- Carries the pull of a front handle into the side wall of an amplifier case. The front panel is clamped between the two.
- Datum: the wall's outer face, the front panel's rear face and mid-height.
- Handle: two M5 screws, 15 mm out from the wall, 24.5 mm above and below the middle, driven from behind with 10 mm washers.
- Wall: M3 threads at 38 mm back, 20 mm above and below the middle, and a 3.6 mm hole at 11 mm back on the middle, for a screw into an M3 thread in the flange of a subpanel behind the wall. Two pegs, 4 mm across and 0.9 mm high, at 11 mm back, 25 mm above and below.
- Load: 70 N forward, shared by the two M5 screws.
- Room: a side cover starts 49 mm back; lid and bottom are 74 mm apart; the panel ends 38.5 mm out.
- Seen from the side, indoors.
- 6,000 a year, one design for left and right.

The load arrives 15 mm to the side of the wall, so the bracket is an angle that works in bending. It is 2 mm DC01 steel, laser cut, folded once and painted.

The web lies 47 mm along the wall, 2 mm short of the side cover. The flange behind the panel is 23 mm wide, which leaves 8 mm beyond the centres of the M5 holes. Both are 70 mm high, to spread the bending.

The moment is 70 × 14 = 980 N·mm about the middle of the web. The row with both peg holes and a screw hole keeps 58 mm of steel: 58 × 2² / 6 = 39 mm³, so 25 MPa, against a yield of about 140 MPa.

The 4.2 mm peg holes locate the bracket before its screws go in. The layout is symmetrical about mid-height, so the same piece turned over fits the other side.

The model, in FreeCAD:

```python
"""Handle bracket. Origin: the wall's outer face, mid-height and the front panel's front face, 4 mm ahead of the datum; y runs back."""

import math

import FreeCAD as App
import Part
from FreeCAD import Vector

CHASSIS_W = 370
WALL_T = 1.5                            # side wall
WALL_X = CHASSIS_W / 2 + WALL_T
CLEAR = 3.6
SUB_Y = 23
PEG_D = 4
SCREW_IN = 8
SCREW_H = 20
PANEL_T = 4
HANDLE_X = 201.5
HANDLE_PITCH = 49
HANDLE_SEATS = [(x, h) for x in (-HANDLE_X, HANDLE_X) for h in (-HANDLE_PITCH / 2, HANDLE_PITCH / 2)]
SLEEVE_HOLE = 5.5
BRACKET_T, BRACKET_L, BRACKET_W, BRACKET_H = 2, 47, 23, 70
BRACKET_SCREWS = [(SUB_Y - SCREW_IN, 0), (42, -SCREW_H), (42, SCREW_H)]
BRACKET_PEGS = [(SUB_Y - SCREW_IN, h) for h in (-25, 25)]


def holes(points, d, depth, axis):
    return [Part.makeCylinder(d / 2, depth, p, axis) for p in points]


bend = 2 * BRACKET_T
end = PANEL_T + BRACKET_L


def point(x, y):
    return Vector(x, y, -BRACKET_H / 2)


def bend_arc(start, stop, radius):
    offset = radius * math.sqrt(0.5)
    middle = point(bend - offset, PANEL_T + bend - offset)
    return Part.Arc(start, middle, stop).toShape()


outer_wall = point(0, PANEL_T + bend)
outer_flange = point(bend, PANEL_T)
inner_flange = point(bend, PANEL_T + BRACKET_T)
inner_wall = point(BRACKET_T, PANEL_T + bend)

profile = Part.Wire([
    Part.makeLine(point(0, end), outer_wall),
    bend_arc(outer_wall, outer_flange, bend),
    Part.makeLine(outer_flange, point(BRACKET_W, PANEL_T)),
    Part.makeLine(point(BRACKET_W, PANEL_T), point(BRACKET_W, PANEL_T + BRACKET_T)),
    Part.makeLine(point(BRACKET_W, PANEL_T + BRACKET_T), inner_flange),
    bend_arc(inner_flange, inner_wall, bend - BRACKET_T),
    Part.makeLine(inner_wall, point(BRACKET_T, end)),
    Part.makeLine(point(BRACKET_T, end), point(0, end)),
])
bracket = Part.Face(profile).extrude(Vector(0, 0, BRACKET_H))

result = bracket.cut(
    holes([Vector(0, y, h) for y, h in BRACKET_SCREWS], CLEAR, BRACKET_W, Vector(1, 0, 0))
    + holes([Vector(0, y, h) for y, h in BRACKET_PEGS], PEG_D + 0.2, BRACKET_W, Vector(1, 0, 0))
    + holes([Vector(x - WALL_X, 0, h) for x, h in HANDLE_SEATS if x > 0], SLEEVE_HOLE, BRACKET_L, Vector(0, 1, 0))
)
Part.show(result)
```
